If the control fails, a powered hip joint must stop before it strains the wearer. This fixed part catches the crank at both ends of its swing.

Datum: hip axis on the gear housing's flat face; angles from the arm's line toward the back, positive upward.

- The crank is 42.4 mm wide. It swings on the side away from the arm, past the 180 degree direction, and must stop with its centreline at -84.5 and at +114.5 degrees.
- It strikes rubber pads, 15 x 4.5 x 3 mm, whose middles lie 37 mm out along the crank.
- Two 5 mm hardened pins stand in the housing at 43.5 mm radius, at -41 and +71 degrees. They have no play.
- A code ring 70 mm across turns in the middle. A read head fills x = 33 to 43, y = ±11. A turning cap has an inside radius of 54.4 mm at the housing's face; its rounded edge narrows this to 51.3 mm at 6 mm in front of the face.
- Depth in front of the housing's face: 6 mm.
- Peak torque: 36 N m. At the rated torque the hip turns at 660 degrees a second.
- The right hip is a mirror image and takes the same piece.
- 200 a year.

At 37 mm the peak torque presses on a pad with 36 / 0.037 = 973 N. A crank that swings into the pad strikes harder: a load that comes on at once counts double, 1946 N, and its speed adds to that. A flat piece works either way up, so one outline serves both hips. I laser-cut it from 4.76 mm 7075-T6.

It is part of a ring, 73 mm inside and 102 outside, between the code ring and the cap. Its ends are cut parallel to the crank's edge, 3 mm back for the pads, and support each pad over its full length. In the middle it narrows to a bow 5.5 mm wide, which passes the read head with 1 mm to spare.

The pins must be tight in both pieces, so small errors in their spacing would force the bow. The block is therefore clamped on its own housing, and the holes are reamed through both to 4.97 mm in one pass. I estimate about 160 MPa at the bow's notch under the steady push, still to be tested. The doubled load makes that 320 MPa. 6061-T6 yields at about 276 MPa, 44 too few, so I chose 7075-T6, which yields at about 500 MPa. That leaves 180 MPa for what the crank's speed adds, which I haven't worked out. The test must also drive the crank into each pad at full speed.

CAD program (build123d, mm):

```python
"""Stop block, of aluminium 7075-T6, as it lies on the left hip: x runs along the arm toward the back, y upward and z toward the housing, whose flat face lies at z = STOP_T."""

from math import cos, radians, sin
from build123d import *

ARM_TILT = 22.5  # the hip arms rise toward the back
FLEXION_RANGE = (-25, 130)
PRESS = 0.03
STOP_R = 43.5
STOP_PIN_D = 5
STOP_ANGLES = (41, 71)
STOP_T, STOP_ID, STOP_OD, STOP_BOW_ID, STOP_BOW_SPAN = 4.76, 73, 102, 91, 25  # the stop block's bow passes the hip encoder's head
STOP_PAD_T = 3
OVERRUN = 3
LUG_T = 7.5
FORK_GAP = 27.4
FORK_W = FORK_GAP + 2 * LUG_T


def half_section(points):
    """The (radius, z) outline of a turned piece, ready to revolve about Z."""
    with BuildSketch(Plane.XZ) as section:
        with BuildLine():
            Polyline(*points, close=True)
        make_face()
    return section.sketch


def polar(radius, angle):
    return radius * cos(radians(angle)), radius * sin(radians(angle))


def drilled(d, depth, point_d=None, sink=0):
    """The cutter for a hole that enters at the origin and runs toward -Z. A tapped blind hole goes on at the tap drill's size; sink is a countersink's diameter."""
    mouth = [(sink / 2, 0), (d / 2, (d - sink) / 2)] if sink else [(d / 2, 0)]
    floor = [(0, -depth)]
    if point_d:
        below = depth + 4 * (d - point_d)
        floor = [(point_d / 2, -depth), (point_d / 2, -below)] * (point_d < d) + [(0, -below - 0.3 * point_d)]
    with BuildPart(mode=Mode.PRIVATE) as cutter:
        revolve(half_section([(0, 0), *mouth, (d / 2, -depth), *floor]), Axis.Z)
    return cutter.part


def holes(cutter, points, z, from_below=False):
    """A copy of the cutter at each point, entering at height z."""
    return [Pos(x, y, z) * Rot(180 * from_below, 0, 0) * cutter for x, y in points]


STOP_FACES = [Rot(0, 0, -(90 + ARM_TILT + limit - way * OVERRUN)) * Rot(90 - 90 * way, 0, 0) * Pos(0, FORK_W / 2) for limit, way in zip(FLEXION_RANGE, (1, -1))]
STOP_PIN_POINTS = [polar(STOP_R, -STOP_ANGLES[0]), polar(STOP_R, STOP_ANGLES[1])]


def stop_block_blank():
    """It backs both pads over their whole length. The right drive takes it turned over."""
    with BuildSketch() as blank:
        Circle(STOP_OD / 2)
        Circle(STOP_ID / 2, mode=Mode.SUBTRACT)
        Polygon((0, 0), polar(STOP_OD, -STOP_BOW_SPAN), polar(STOP_OD, STOP_BOW_SPAN), align=None, mode=Mode.SUBTRACT)
        with BuildSketch():
            Circle(STOP_OD / 2)
            Circle(STOP_BOW_ID / 2, mode=Mode.SUBTRACT)
        for face in STOP_FACES:
            Polygon(*[(face * Pos(x, y)).position for x, y in ((0, STOP_PAD_T), (0, -STOP_OD), (STOP_OD, -STOP_OD), (STOP_OD, STOP_PAD_T))][::1 if face is STOP_FACES[0] else -1], align=None, mode=Mode.SUBTRACT)
        add(max(blank.faces(), key=lambda face: face.center().X), mode=Mode.REPLACE)
    return blank.sketch


with BuildPart() as block:
    extrude(stop_block_blank(), STOP_T, dir=(0, 0, 1))
    add(holes(drilled(STOP_PIN_D - PRESS, STOP_T), STOP_PIN_POINTS, STOP_T), mode=Mode.SUBTRACT)

result = block.part
```
